A flat belt 30 mm wide drives a grinding spindle at 22,000 rpm through this pulley; belt speed may not exceed 50 m/s, the pull is 300 N and starting torque 3 N m. The shaft has a 1:10 taper without a key: taking the pulley's front face as zero, the taper is 24 mm in diameter there and ends 23 mm behind it, followed by an M12 × 1 stub that ends at 35 mm. A nut 26 mm across and 21 mm long draws the pulley on with roughly 12 kN. A fixed cover lies 2 mm in front. The pulley must come off for service without levering on that cover, and must suit a rotor balanced to grade G1. The firm builds 200 spindles a year, with one pulley each.

A 36 mm belt diameter runs at π × 0.036 × 22,000 / 60 = 41.5 m/s, inside the limit. The track is 39 mm wide between 44 mm flanges and has a 0.3 mm crown that keeps the belt centred.

The taper bore is 24 mm long, 1 mm past the shaft's taper, so the nut bears on the pulley. It is 0.015 mm under the shaft size. That makes about 40 N/mm² of pressure and, at a friction of 0.1, carries about 75 N m against 3 N m, with no keyway to unbalance it.

Such a taper does not release by itself. Behind it, a 27 mm recess holds the nut, and its mouth is threaded M28 × 1 for 12 mm, so an extractor can push on the shaft's end. About 3.7 mm of wall remains under the track.

C45 is turned with track and taper in one chucking; the taper is then ground and the pulley balanced.

The part in build123d (millimetres):

```python
"""Pulley."""

from build123d import *

EDGE = 0.5  # chamfer on edges that are handled
TAPER_D, TAPER, TAPER_L = 24, 1 / 10, 24  # pulley seat, keyless for balance
PULLEY_L, BELT_D = 45, 36
FLANGE_D, FLANGE_T, ROOT_R = 44, 3, 1.5
CROWN = 0.3
PULLER_D, PULLER_PITCH, PULLER_L = 28, 1, 12  # M28 x 1, for an extractor that pushes on the shaft's end
NUT_ROOM_D = PULLER_D - PULLER_PITCH
TAPER_FIT = 0.015  # interference once the nut has drawn the pulley up; it carries 75 N m


def taper_d(z):
    """Diameter of the pulley seat, z behind the pulley's front face."""
    return TAPER_D - TAPER * z


def section(*corners):
    """Half section through the axis, from (diameter, z) corners."""
    with BuildSketch(Plane.XZ, mode=Mode.PRIVATE) as half:
        Polygon(*[(d / 2, z) for d, z in corners], align=None)
    return half.sketch


def band(outer, inner, z0, z1):
    """Half section of a ring or a groove."""
    return section((inner, z0), (outer, z0), (outer, z1), (inner, z1))


def rims(piece, *corners):
    """The circular edges at (diameter, z) corners."""
    circles = piece.edges().filter_by(GeomType.CIRCLE)
    return [e for e in circles for d, z in corners if abs(2 * e.radius - d) < 1e-3 and (e.arc_center - Vector(0, 0, z)).length < 1e-3]


with BuildPart() as pulley:
    revolve(section((TAPER_D - TAPER_FIT, 0), (FLANGE_D, 0), (FLANGE_D, PULLEY_L), (NUT_ROOM_D, PULLEY_L),
                    (NUT_ROOM_D, TAPER_L), (taper_d(TAPER_L) - TAPER_FIT, TAPER_L)), Axis.Z)
    revolve(band(PULLER_D, 0, PULLEY_L - PULLER_L, PULLEY_L), Axis.Z, mode=Mode.SUBTRACT)
    # crowned belt track between the flanges
    with BuildSketch(Plane.XZ) as track:
        with BuildLine():
            ends = [(BELT_D / 2 - CROWN, z) for z in (FLANGE_T, PULLEY_L - FLANGE_T)]
            ThreePointArc(ends[0], (BELT_D / 2, PULLEY_L / 2), ends[1])
            Polyline(ends[1], (FLANGE_D, PULLEY_L - FLANGE_T), (FLANGE_D, FLANGE_T), ends[0])
        make_face()
        fillet(track.vertices().group_by(Axis.X)[0], ROOT_R)
    revolve(axis=Axis.Z, mode=Mode.SUBTRACT)
    chamfer(rims(pulley, *[(FLANGE_D, z) for z in (0, FLANGE_T, PULLEY_L - FLANGE_T, PULLEY_L)], (TAPER_D - TAPER_FIT, 0), (PULLER_D, PULLEY_L)), EDGE)

result = pulley.part
```
